If a walking truck pins its driver, a button at the end of the steering arm must be pressed by the driver's body and reverse the truck. Design the button's cap.

It sits over the end of a control pod, 96 x 52. From that end face outward, the switch's plunger is 8 in diameter at 17 and tapers to 7.8 at its tip, at 31. A 3 mm hole crosses it at 23, for a pin 12 long that is pushed in from the truck's side once the cap is on. The plunger travels 4 inward and stops in the switch. The switch's head, 24 in diameter, stands 12 off the end face and guides the plunger over only 8 when it is at rest.

The cap has to work wherever it is hit, be seen at a glance and not hurt. Expect 300 N when someone leans on it. Keep within 100 x 60. 150 a year.

The cap should cover nearly all of the pod's end, so it is 88 x 54 with 16 mm corners, and its outer edge is rounded to 14 to be kind to the body. It is moulded in red ABS, coloured right through, so scratches don't dull it. The walls are 3 mm.

Its rim stands 4.3 off the pod, so the full 4 mm of travel stays free.

The switch alone can't guide the cap: at a friction of 0.2, a guide 8 long jams under a push more than 8 / (2 x 0.2) = 20 off its middle, and the cap's corners reach 46. So a sleeve inside the cap, with a wall of 2, slides on a tube round the plunger. The sleeve reaches down to 5 off the pod and the tube up to 26, which makes a guide 21 long. Both taper by half a degree a side, so that the sleeve's core draws out. That adds 0.01 to the friction, and the guide takes a push up to 21 / (2 x 0.21) = 50 off the middle. The play is 0.2 at rest and 0.13 with the cap pressed. The guide is 25 long by then, so the cap's end dips by 0.13 x 44 / 25 = 0.2, less than the 0.3 left under its rim.

The tube is asked of the pod's designer, and the cap must not be fitted without it. It is turned from acetal, 26 long, and pressed over the switch's head down to the pod. Once pressed on, it measures 30 across at 5 off the pod and 29.6 at its top. A notch in its top, 4 wide and 5 deep on the truck's side, lets the pin in.

A 13 mm boss inside takes the plunger in a matching taper, which lets the core draw out. The hole is 0.5 wider than the plunger, so that the sleeve alone guides the cap. The plunger's tip bears on the end of that hole: 300 N on 47 mm² is 6 MPa.

The cross hole is drilled after moulding, through one side wall, the sleeve and the boss, which saves a slide in the tool. It is deburred inside the sleeve. The 12 mm pin disappears inside the boss and keeps the cap from being pulled off. It is tight in the plunger only: the cap's hole is 3.5, so that a tilted cap doesn't wedge the plunger through its pin.

The part in CadQuery (millimetres):

```python
"""Belly button."""

from math import radians, tan
import cadquery as cq

SHELL_T = 3
DRAFT = 1
POD_HALF = 48
BELLY = 4
BELLY_PIN = 23
GUIDE_D, GUIDE_LOW, GUIDE_PLAY = 30, 5, 0.2  # the tube round the plunger, where the cap's sleeve begins on it, and their play
PLUNGER_PLAY = 0.5  # round the plunger and its pin, so that the sleeve alone guides the cap


def drafted(d, z, way=1):
    """A boss or pocket between the pair z, which widens upward from d by half the draft, or narrows if way is -1."""
    height = z[1] - z[0]
    top = d / 2 + way * height * tan(radians(DRAFT / 2))
    return cq.Workplane(obj=cq.Solid.makeCone(d / 2, top, height, cq.Vector(0, 0, z[0])))


BELLY_RIM = BELLY + 0.3  # a hard push lands the rim on the pod


def belly_form(depth=0):
    """A drafted block with a round top edge, or the one that lies depth inside it."""
    ground = (
        cq.Sketch()
        .rect(2 * (POD_HALF - 4 - depth), 2 * (27 - depth))
        .vertices()
        .fillet(16 - depth)
    )
    return (
        cq.Workplane("XY", origin=(0, 0, BELLY_RIM))
        .placeSketch(ground)
        .extrude(34 - BELLY_RIM - depth, taper=DRAFT)
        .faces(">Z")
        .edges()
        .fillet(14 - depth)
    )


drilled = True

part = (
    belly_form()
    .cut(belly_form(SHELL_T))
    .union(drafted(GUIDE_D + GUIDE_PLAY + 4, (GUIDE_LOW, 32)))  # the sleeve
    .cut(drafted(GUIDE_D + GUIDE_PLAY, (GUIDE_LOW, 31), -1))
    .union(drafted(13, (13 + BELLY, 32)))
    .cut(drafted(8 + PLUNGER_PLAY, (13 + BELLY, 31), -1))
)
if drilled:
    part = part.cut(
        cq.Workplane("XZ", origin=(0, 28, BELLY_PIN))
        .circle((3 + PLUNGER_PLAY) / 2)
        .extrude(36)
    )

result = part
```
